When a robot cleaner's fan stops, or its dust bin is carried to the waste, dust must not fall back out of the inlet. This part closes the top of the inlet riser inside the bin and opens by itself in the air stream.

From the middle of the riser's mouth, with y rearward, the mouth is an oval of 59.4 × 10.4 mm in a flat rim of 62.3 × 13.3 mm. Two pegs, 1.8 mm across, stand up from the rim's level at (±20, −8.5). A clamp strip will be welded over them and covers x = −26 to 26 ahead of y = −7. The bin's wall is at y = −11. Suction is about 350 Pa. The part meets grit, hair and damp, and opens at every start. 100,000 are needed a year.

The air has little force to give: 350 Pa on the mouth's 595 mm² is 0.2 N. A hinged plastic door would need a pivot that dust can jam, so the flap is one soft sheet that bends along the clamp's edge.

Silicone stays supple and lies flat on the rim again. At 0.6 mm it is thin enough to lift in the air stream; how far it opens is to be tested.

The outline is 63 × 17.7 mm with 2 mm corners. It reaches just past the rim on the free sides, so the whole rim seals, and stops 0.3 mm short of the bin's wall. Two 1.8 mm holes locate it on the pegs, and the clamp holds the front strip.

A flat part with two holes needs no mould. It is cut from sheet on a steel-rule die.

The model, in FreeCAD:

```python
"""Inlet flap. The middle of the riser's mouth is at y = CHANNEL_Y; z = 0 is the flap's underside, on the rim."""

import FreeCAD as App
import Part
from FreeCAD import Vector

CHANNEL_Y = -41.8
RISER = (60, 11)
FLAP_T = 0.6
FLAP_PEG_D = 1.8
FLAP_PEGS = [(x, -50.3) for x in (-20, 20)]

x0, x1 = -RISER[0] / 2 - 1.5, RISER[0] / 2 + 1.5
y0, y1 = FLAP_PEGS[0][1] - 2.2, CHANNEL_Y + RISER[1] / 2 + 1.5

flap = Part.makeBox(x1 - x0, y1 - y0, FLAP_T, Vector(x0, y0, 0))
corners = [e for e in flap.Edges if e.BoundBox.ZLength > FLAP_T / 2]
flap = flap.makeFillet(2, corners)
for x, y in FLAP_PEGS:
    flap = flap.cut(Part.makeCylinder(FLAP_PEG_D / 2, FLAP_T, Vector(x, y, 0)))

result = flap
Part.show(result)
```
